A drone's elevator has two halves, turned together by a shaft through the tail cone. The right half is needed, 2,000 a year. Datum in mm: x aft from the nose, y from the centre line, z up from the belly.
- Hinge line at x 1,196, z 100. Trailing edge at x 1,244.
- It continues a symmetrical tailplane, about 11 thick at the hinge line, and ends at y 225.
- The fixed root beside it runs from x 1,060, y 64 to x 1,244, y 29; keep clear of it.
- Three bought point hinges at y 75, 140 and 205, each with a barbed leg 20 long and 3.1 thick.
- The shaft drives a socket of 8.5 diameter from y 40 to 54, which has a tab 2 thick reaching 20 aft of the hinge line. The socket must be fitted from below.
- Travel 20° each way; torque up to 0.34 N m if this half jams.

This is a small flap, 48 mm deep, so it is moulded in solid foam and parted on its chord plane.

The travel is equal both ways and the hinge line lies in mid-thickness, so the nose is bevelled by 31° above and below, well beyond the 20° needed, and starts 0.7 mm behind the line. The three hinge holes can then be drilled straight aft, 3.2 mm wide and 20.3 mm deep, to 21 mm behind the hinge line. At the outermost hinge the foam has thinned to about 7 mm at the hole's end, which leaves some 2 mm on each side.

Torque enters at the root. The nose is cut away there for the round socket, and a slot behind it, open from below, takes the 20 mm tab. Glued in, the tab spreads the torque over foam that a bare shaft would tear. Bare foam would still miss the 0.34 N m: just outboard of the tab that torque shears it at about 0.7 MPa, and moulded foam of 30 g/l bears some 0.3 MPa. So once the socket is in, a foam plug of 16 x 15 mm, 5 mm thick, is glued into the slot under the tab and trimmed flush. PET laminating film 0.04 mm thick is then bonded right round the flap's section, and pierced at the hinge holes before the hinges are glued in. The film encloses about 300 mm², so it carries the torque at 340 / (2 x 300 x 0.04), or about 14 MPa, where PET bears some 50 MPa in shear.

The inner end follows the slanted root with a gap of 1.2 mm along y, so it swings without rubbing.

CAD program (CadQuery, mm):

```python
"""Elevator right."""

import math
import cadquery as cq

TRAILING = 2.4
TAIL_Z, TAIL_TE = 100, 1244
TAIL_ROOT, TAIL_TIP = ((1060, 64), (TAIL_TE, 29), 18), ((1104, 295), (TAIL_TE, 295), 12)  # leading edge, trailing edge, thickness
GLUE = 0.05
ELEVATOR_X = 1196
ELEVATOR_END = 225
ELEVATOR_HINGES = (75, 140, 205)
GAP, BEVEL = 0.7, 31
HINGE_HOLE = (21, 3.2)
SOCKET = (8.5, 14)
SOCKET_Y = 40


def ordinate(turn, chord, thick):
    """A point of a NACA four-digit section; turn runs from 1 (trailing edge, above) over 0 (nose) to -1."""
    s = turn * turn
    half = 5 * thick * (0.2969 * abs(turn) - 0.126 * s - 0.3516 * s ** 2 + 0.2843 * s ** 3 - 0.1036 * s ** 4) + min(TRAILING, thick / 2) / 2 * s
    return chord * s, math.copysign(half, turn)


def ring(points):
    """A section's outline: one spline round the nose, and the blunt trailing edge."""
    points = [cq.Vector(*p) for p in points]
    return cq.Wire.assembleEdges([cq.Edge.makeSpline(points, parameters=list(range(len(points)))), cq.Edge.makeLine(points[-1], points[0])])


def tail_points(nose, rear, thick):
    """A symmetric section between two points of a plan."""
    chord = rear[0] - nose[0]
    points = [ordinate(k / 10, chord, thick) for k in range(10, -11, -1)]
    return [(nose[0] + x, nose[1] + (rear[1] - nose[1]) * x / chord, TAIL_Z + height) for x, height in points]


tailplane_panel = cq.Workplane(obj=cq.Solid.makeLoft([ring(tail_points(*TAIL_ROOT)), ring(tail_points(*TAIL_TIP))], True))

# The wedge that holds a control surface: its nose is bevelled from the hinge line.
slope = 30 * math.tan(math.radians(BEVEL))
bevelled = (
    cq.Workplane("XZ", origin=(ELEVATOR_X, 0, TAIL_Z))
    .polyline([(GAP + slope, 30), (GAP, 0), (GAP + slope, -30), (150, -30), (150, 30)])
    .close()
    .extrude(-ELEVATOR_END)
)

nose, rear, _ = TAIL_ROOT
root = (
    cq.Workplane("XY", origin=(0, 1.2, 80))
    .polyline([nose, (2 * rear[0] - nose[0], 2 * rear[1] - nose[1]), (nose[0], -20)])
    .close()
    .extrude(40)
)
blank = tailplane_panel.intersect(bevelled).cut(root)

# The socket's room and its tab's slot. A foam plug fills the slot under the tab, before film is bonded round the flap.
pocket_end = SOCKET_Y + SOCKET[1] + GLUE
socket_room = cq.Workplane("XY", origin=(ELEVATOR_X - 2, 0, TAIL_Z - 20)).box(2 + SOCKET[0] / 2 + GLUE, pocket_end, 40, centered=False)
tab_slot = cq.Workplane("XY", origin=(ELEVATOR_X, 0, TAIL_Z - 20)).box(20.2, pocket_end, 21, centered=False)

hinge_holes = (
    cq.Workplane("YZ", origin=(ELEVATOR_X - HINGE_HOLE[1], 0, TAIL_Z))
    .pushPoints([(y, 0) for y in ELEVATOR_HINGES])
    .circle(HINGE_HOLE[1] / 2)
    .extrude(HINGE_HOLE[0] + HINGE_HOLE[1])
)

result = blank.cut(socket_room).cut(tab_slot).cut(hinge_holes)
```
